In a mobile robot, a 7 kg battery is pushed in from the rear and drawn forward against a stop. If the robot runs into a wall at 0.8 m/s, the pack carries 2.2 J; over 5 mm of foam that is about 450 N on average, and 900 N at the peak if the force rises evenly.

What the stop has to do, with the pack's upper front edge as datum (rear and up positive):
- Back a foam pad 100 mm wide and 32 high, whose middle is 43.5 mm below the datum. Squeezed, the pad fills the 7 mm in front of the pack.
- Keep the pack's front end from jumping up, yet leave 3 mm so that it slides in freely.
- Span between two steel uprights, 3 mm thick and 160 mm apart, which reach 16 mm ahead of the datum.
- Never need removal.

Quantity: 300 a year, indoors.

Two faces are wanted, one ahead of the pack and one above it, so the part is a plain angle: 3.04 mm S235, lasered and bent once. It is 159.9 mm long, fits between the uprights and is welded to both, then coated with the frame.

The front leg hangs 68 mm from the corner, enough to back the whole pad. The upper leg reaches back 33 mm and so covers the first 26 mm of the pack, 3 mm above it.

The gauge comes from the collision. Taking the front leg alone as a strip between the uprights, the peak of 900 N spread over the pad's 100 mm gives 24.8 N m. On a section of 68 × 3.04 mm that is about 236 MPa, just at the yield. So the surface has no margin by this sum, but a flat strip folds only at 1.5 times the moment at which it starts to yield, here 37 N m. Sheet of half the thickness would see four times as much, by this sum four times the yield, and would fold.

The model, in OpenSCAD:

```openscad
// Battery stop. Angle between the uprights that stops the pack and lies over its front end; the origin is its inner corner.

$fn = 96;

T_FRAME = 3.04;
UPRIGHT_X = 83;
BACKSTOP = [33, 68];

function arc(centre, r, from, to) =
    let (steps = ceil($fn * abs(to - from) / 360))
    [for (i = [0:steps])
        let (a = from + (to - from) * i / steps)
        centre + r * [cos(a), sin(a)]];

// Section of a bent sheet. Its inner faces meet at the origin, one leg down and one along +x; r is the inside radius.
module bent(legs, t, r) {
    centre = [r, -r];
    polygon(concat(
        [[0, -legs[1]]],
        arc(centre, r, 180, 90),
        [[legs[0], 0], [legs[0], t]],
        arc(centre, r + t, 90, 180),
        [[-t, -legs[1]]]
    ));
}

module stop() {
    rotate([90, 0, 90])
        linear_extrude(height = 2 * (UPRIGHT_X - T_FRAME), center = true)
            bent(BACKSTOP, T_FRAME, T_FRAME);
}

stop();
```
